This earthed wall parts the breaker compartment of a 10 kV incomer from the live bars behind. Two per building, 80 a year; indoors, +5 to +45 °C.

It stands between side sheets 1,122 mm apart, from floor to roof at 2,100. Positions are (right of middle, above floor):
- A resin block behind has six mouths of 96 mm at 0 and ±275, heights 575 and 850. Each passes one phase, up to 1,250 A.
- M10 screws enter the block at (350, 500) and (-350, 925).
- A 20 mm earthing shaft turns at (-537.5, 407).
- Transformer leads, 8.3 mm thick, pass at (±546, 575) and (546, 687). They must not chafe.
- A 120 mm² earthing lead is welded to the back at (-486, 50) and brings 20 kA for 1 s.

The truck, pushed by hand with 250 N, stops against the front between heights 20 and 130.

One flat sheet closes the whole section, 1,122 x 2,100, and carries every opening, so holes that must line up come from one laser program. It is 2 mm galvanised steel, welded to the side sheets and left unpainted indoors.

**Slits between the mouths.** Steel that closes a ring round one phase is heated by its alternating field. A 3 mm slit joins the three mouths at each height. The steel then rings all three phases together, whose currents cancel.

**Mouths and holes.** The mouths are 96 mm like the block's. The screws get 11 mm holes, and the shaft 20.3 mm, so the wall also serves as its bearing.

**Lead windows.** Each is 20 x 28 mm. From its lower edge a tongue 10 mm wide is bent over, and stands 19 mm out at the back. The lead is tied on it, clear of the cut edges, so no grommet is needed.

**Earthing flat.** The fault current enters 75 mm from the side sheet, and the 2 mm sheet alone is too weak for it. Steel bears about 70 A/mm² for 1 s, so 20 kA takes 286 mm²; round the lead's end, about 16 mm thick, there are only 50 x 2 = 100 mm², and the steel would melt there. So a galvanised steel flat 100 x 8, 115 mm long, lies on the wall's back, from the side sheet to 40 mm past the lead, between heights 10 and 110. It is welded all round to the wall and the side sheet, and the lead is welded to the flat, which gives it 50 x 8 = 400 mm². The flat's seam on the 3 mm side sheet is 100 + 2 x 8 = 116 mm long and gives 348 mm²; a flat 60 high would give only 228 mm². The lead ends 8 mm farther back, which its slack takes up. The path still needs a test with 20 kA for 1 s.

CAD program (OpenSCAD, mm):

```openscad
// Wide contact wall.

$fn = 96;

SIDES = [-1, 1];
CLEAR_10 = 11;  // clearance hole of an M10 screw
PHASES = [-1, 0, 1];
WIDE_PITCH = 275;
WIDE_BAY = 1125;
HEIGHT = 2100;
SIDE_T = 3;
SHEET = 2;
CONTACT_WALL_Y = 620;
BARRIER_Z = 712;
CONTACT_Z = [575, 850];
TULIP_D = 85;
PAD_RISE = 60;
GUIDE_Z = [500, 925];
EARTH_Z = 420 - PAD_RISE;
EARTH_PLAY = 0.5;
EARTH_SHAFT = 20;
BLADE_T = 4;
BLADE_RISE = 22;
EARTH_CAM_R = 23;
LEAD_HOLE = 20;
LEAD_INSET = 15;
LEAD_ROOT = 14;
LEAD_TONGUE = 20;
CLIP = 5;
EARTHING_FLAT = [115, 100, 8];  // length, height and thickness
EARTHING_FLAT_FOOT = 10;

// Half the clear width between a cubicle's side sheets.
inner = WIDE_BAY / 2 - SIDE_T / 2;

contact_spots = [for (z = CONTACT_Z, p = PHASES) [p * WIDE_PITCH, z]];
guide_spots = [for (i = [0, 1]) [-SIDES[i] * (WIDE_PITCH + 75), GUIDE_Z[i]]];
earth_shaft_at = [
    EARTH_CAM_R + EARTH_PLAY - inner,
    EARTH_Z + BLADE_RISE + BLADE_T / 2 + EARTH_CAM_R
];

// Where the leads of the current transformers pass the contact wall.
lead_x = inner - LEAD_INSET;
lead_spots = [
    [-lead_x, CONTACT_Z[0]],
    [lead_x, BARRIER_Z - 25],
    [lead_x, CONTACT_Z[0]]
];

function arc(c, r, a0, a1, n = 24) =
    [for (i = [0:n]) let (a = a0 + (a1 - a0) * i / n) c + r * [cos(a), sin(a)]];

// A rectangle about its middle.
module pad(w, h, r = 0) {
    if (r > 0)
        offset(r = r) offset(delta = -r) square([w, h], center = true);
    else
        square([w, h], center = true);
}

// The sketch is drawn in (y, z).
module extrude_x(x0, x1) {
    translate([x0, 0, 0]) rotate([90, 0, 90]) linear_extrude(x1 - x0) children();
}

// The sketch is drawn in (x, z).
module extrude_y(y0, y1) {
    translate([0, y1, 0]) rotate([90, 0, 0]) linear_extrude(y1 - y0) children();
}

module lead_window() {
    pad(LEAD_HOLE, 2 * LEAD_ROOT, r = 3);
}

// Sheet bent to an inside radius of its own thickness.
module lead_tongue(x, y, z) {
    root = z - LEAD_ROOT - SHEET;
    seat = z - CLIP - SHEET / 2;
    radius = 1.5 * SHEET;
    centre = [y + radius, seat - radius];
    extrude_x(x - LEAD_HOLE / 4, x + LEAD_HOLE / 4)
        polygon(concat(
            [[y - SHEET / 2, root]],
            arc(centre, radius + SHEET / 2, 180, 90),
            [[y + LEAD_TONGUE, seat + SHEET / 2], [y + LEAD_TONGUE, seat - SHEET / 2]],
            arc(centre, radius - SHEET / 2, 90, 180),
            [[y + SHEET / 2, root]]
        ));
}

module holes() {
    for (at = guide_spots) translate(at) circle(d = CLEAR_10);
    translate(earth_shaft_at) circle(d = EARTH_SHAFT + 0.3);
    for (at = lead_spots) translate(at) lead_window();
}

// Takes the fault current from the earthing lead to the side sheet; welded all round.
module earthing_flat() {
    extrude_y(CONTACT_WALL_Y + SHEET / 2, CONTACT_WALL_Y + SHEET + EARTHING_FLAT[2])
        translate([-inner, EARTHING_FLAT_FOOT]) square([EARTHING_FLAT[0], EARTHING_FLAT[1]]);
}

module wall() {
    extrude_y(CONTACT_WALL_Y, CONTACT_WALL_Y + SHEET)
        difference() {
            translate([-inner, 0]) square([2 * inner, HEIGHT]);
            for (at = contact_spots) translate(at) circle(d = TULIP_D + 11);
            holes();
            for (z = CONTACT_Z) translate([0, z]) pad(2 * WIDE_PITCH, 3);
        }
    for (at = lead_spots) lead_tongue(at[0], CONTACT_WALL_Y + SHEET / 2, at[1]);
    earthing_flat();
}

wall();
```
